This is the fixed track of a miniature linear guide; a 28.9 mm long carriage runs along it on two rows of balls. Heights are from the bed, widths from the rail's mid-plane.

- Section 9 mm wide, 6.5 mm high.
- Bed: six M3 threads in line at 20 mm pitch, 145 mm of room. M3 cap screws, heads 5.5 mm across and 3 mm high, must lie below the top.
- Balls: 2 mm, centres 4.85 mm out and 4.5 mm up on both sides, touching at 45 degrees above and below.
- A 0.3 mm wire on the carriage runs beside each row, its centre 3.6 mm out and 4.5 mm up. It must not rub.
- Stroke at least 90 mm. The carriage, with its rubber seals, is slid on from either end.
- Load on the carriage: 100 N for 10,000 km; once, 2,550 N down, up or sideways, 10 mm above the bed.
- 100,000 a year.

Everything but the holes and end chamfers is one constant section, so the rail is sawn from a drawn profile, then drilled, hardened and ground. 100Cr6 takes induction hardening in the grooves and keeps a tough core.

Each groove is a Gothic arch of two 1.04 mm arcs, which gives the two 45-degree contacts. A slot 0.7 mm wide in its root, with its floor 3.35 mm out, clears the wire by 0.2 mm above and below and 0.1 mm behind.

Counterbores of 6 x 3.5 mm sink the heads by 0.5 mm. Between them and the slots only 0.35 mm of wall is left; that is the price of the wire.

Five pitches and 15 mm at each end make 130 mm, for 101.1 mm of stroke. The ends are chamfered by 0.2 mm all round and the grooves flared, so that balls and seals ride on. Sideways, I estimate that the grooves start to dent at about 1.2 kN, short of the load asked by more than half: it acts 5.5 mm above the balls and tilts the carriage. No change to this rail cures that, since the section, the balls, the carriage's length and the load's height are all given. The lead engineer must choose: a second rail and carriage on the axis, which I advise, or a side load kept below 1.2 kN. The second rail is the same as this one and lies at least 60 mm to the side, under the same stiff table. Each carriage then bears about 1.3 kN sideways, and the pair takes the tilt as 2,550 x 5.5 / 60 = 234 N, up on one and down on the other. Together that is about 1.5 kN a carriage, and without tilt the grooves bear about 2.5 kN.

The part in CadQuery (millimetres):

```python
"""Rail."""

import cadquery as cq
from math import cos, radians, sin, sqrt

rail_w, rail_h, rail_l = 9, 6.5, 130
hole_d, cbore_d, cbore_depth, hole_pitch = 3.5, 6, 3.5, 20
hole_count = 6
edge = 0.3  # chamfer on the long edges
mouth = 0.2  # chamfer at the holes and the rail's ends
slot_w, slot_x = 0.7, 3.35  # slot that clears the retaining wire, and its floor
foot_line_x = 2.7  # vee line along the foot, toward the datum side
ball_d = 2
ball_x, ball_z = 4.85, 4.5  # centres of the loaded balls
play = 0.004  # the carriage's, up and down; set by the grade of ball
arch_r, contact_angle = 0.52 * ball_d, 45  # Gothic arch
datum_depth = 0.2
SIDES = (1, -1)
ball_lines = [(side * ball_x, ball_z) for side in SIDES]


def raceway(side):
    """The room inside a Gothic arch."""
    shift = arch_r - ball_d / 2 - play * sin(radians(contact_angle)) / 4
    dx, dz = shift * cos(radians(contact_angle)), shift * sin(radians(contact_angle))
    x, rise = ball_x + dx, arch_r - dz
    half_w = sqrt(arch_r**2 - dz**2)
    return (
        cq.Workplane("XZ")
        .moveTo(side * (x - half_w), ball_z)
        .threePointArc((side * x, ball_z + rise), (side * (x + half_w), ball_z))
        .threePointArc((side * x, ball_z - rise), (side * (x - half_w), ball_z))
        .close()
        .extrude(rail_l, both=True)
    )


blank = cq.Workplane("XY").box(rail_w, rail_l, rail_h, centered=(True, True, False))
rail = (
    blank.edges("|Y").chamfer(edge)
    # lead-in at both ends: top and foot, sides
    .intersect(blank.edges("|X").chamfer(mouth))
    .intersect(blank.edges("|Z").chamfer(mouth))
)

for side in SIDES:
    rail = rail.cut(raceway(side))

slots = (
    cq.Workplane("XZ")
    .pushPoints(ball_lines)
    .slot2D(2 * (ball_x - slot_x), slot_w)
    .extrude(rail_l, both=True)
)
foot_line = (
    cq.Workplane("XZ")
    .pushPoints([(foot_line_x, -2 * datum_depth)])
    .polygon(4, 6 * datum_depth)
    .extrude(rail_l, both=True)
)
rail = rail.cut(slots).cut(foot_line)

# lead-in of the raceways
lead_r = ball_d / 2 + mouth
cone = cq.Solid.makeCone(lead_r, 0, lead_r)
leads = (
    cq.Workplane("XZ", origin=(0, rail_l / 2, 0))
    .pushPoints(ball_lines)
    .eachpoint(lambda loc: cone.moved(loc), useLocalCoordinates=True)
)
rail = rail.cut(leads).cut(leads.rotate((0, 0, 0), (0, 0, 1), 180))

rail = (
    rail.faces(">Z")
    .workplane(origin=(0, 0, 0))
    .rarray(1, hole_pitch, 1, hole_count)
    .cboreHole(hole_d, cbore_d, cbore_depth)
)
rail = rail.faces("<Z or >Z").edges("%CIRCLE").chamfer(mouth)

result = rail
```
